In a collet chuck for lathes, the cutting tool's rear end rests on this adjustable stop, and coolant has to get past it. Measured back from the chuck's front face:

- a 10.5 mm bore runs to 44, an M8 x 1 thread from 44 to 60, then a hole that passes 8.5 mm to the tail at 83;
- a hose fitting fills the last 8 mm;
- the tool's end is to be set anywhere from 24 to 43.5.

Tool shanks measure 1 to 10 mm, and all must find a stop on the axis. Drilling thrust is up to 1,500 N and must not shift the setting. Coolant arrives from the tail at 70 bar and needs a 7 mm² passage that no tool can cover. Users adjust it with a screwdriver from the front, or with a key from the tail when the hose is off. We need 3,000 a year.

A hole straight through would be covered by thick tools and would swallow thin ones. So the tip is closed on the axis: coolant comes up a 3 mm blind hole (7.1 mm²) and leaves by a cross hole 4.5 mm behind the face.

The tip is 6 mm in diameter and 7 mm long, so coolant can pass round it even when it sits inside the thread. With 30 mm overall, at least 8 mm of thread is engaged at both ends of the travel, and the rear stays at least 9 mm inside the tail. The 2.5 degree lead angle keeps thrust from turning it.

At the cross hole 11 mm² carries 1,500 N, or 136 MPa. Bar of 42CrMo4 sold tempered to 30 HRC takes that without further heat treatment, so I turn and thread it as bought, then blacken it.

The screwdriver slot is 1.2 mm wide; thinner shanks rest on its floor. The rear has a socket for a 4 mm key, broached over a deeper pilot hole.

The part in CadQuery (millimetres):

```python
"""Stop screw. The tool rests on its face, at z = 0, not at the chuck's front face; the chuck's tail lies toward -z."""

from math import cos, radians, tan
import cadquery as cq

STOP_D = 8
DRILL_ANGLE = 140
STOP_L, STOP_CHAMFER = 30, 0.7
TIP_D, TIP_L, TIP_CHAMFER = 6, 7, 0.3  # closed on the axis, so that the thinnest shank is stopped
DRIVE_W, DRIVE_DEPTH = 1.2, 2  # ISO 4766 slot, for a screwdriver from the chuck's front; it also feeds hollow tools
COOLANT_D, OUTLET_AT = 3, 4.5  # coolant leaves sideways, where no tool can cover it
KEY_AF, KEY_L = 4.05, 4  # ISO 4029 socket for a 4 mm key, from the tail
PILOT_D, PILOT_L = 4.1, 5.5
CENTRE_D, CENTRE_ANGLE = 5, 60


def slope(angle):
    return tan(radians(angle))


def drilled(d, length):
    """Half section of a drilled hole from the origin, with the drill's point."""
    tip = length + d / 2 / slope(DRILL_ANGLE / 2)
    return [(0, 0), (d / 2, 0), (d / 2, length), (0, tip)]


# Threaded length and plain tip
screw = (
    cq.Workplane("XY", origin=(0, 0, -TIP_L))
    .circle(STOP_D / 2)
    .extrude(TIP_L - STOP_L)
    .edges("%CIRCLE")
    .chamfer(STOP_CHAMFER)
    .union(cq.Workplane("XY").circle(TIP_D / 2).extrude(-TIP_L))
    .faces(">Z")
    .edges()
    .chamfer(TIP_CHAMFER)
)

# Blind coolant hole from the rear, and its outlet across the tip
for d, length in [(COOLANT_D, STOP_L - OUTLET_AT), (PILOT_D, PILOT_L)]:
    screw = screw.cut(
        cq.Workplane("XZ", origin=(0, 0, -STOP_L))
        .polyline(drilled(d, length))
        .close()
        .revolve(360, (0, 0, 0), (0, 1, 0))
    )
screw = screw.cut(
    cq.Workplane("YZ", origin=(-TIP_D, 0, -OUTLET_AT))
    .circle(COOLANT_D / 2)
    .extrude(2 * TIP_D)
)

# Screwdriver slot
screw = screw.cut(cq.Workplane("XY").rect(DRIVE_W, TIP_D).extrude(-DRIVE_DEPTH))

# Hexagon socket, broached in the deeper pilot hole
screw = screw.cut(
    cq.Workplane("XZ", origin=(0, 0, -STOP_L))
    .polyline([(0, 0), (CENTRE_D / 2, 0), (0, CENTRE_D / 2 / slope(CENTRE_ANGLE / 2))])
    .close()
    .revolve(360, (0, 0, 0), (0, 1, 0))
)
screw = screw.cut(
    cq.Workplane("XY", origin=(0, 0, -STOP_L))
    .polygon(6, KEY_AF / cos(radians(30)))
    .extrude(KEY_L)
)

result = screw
```
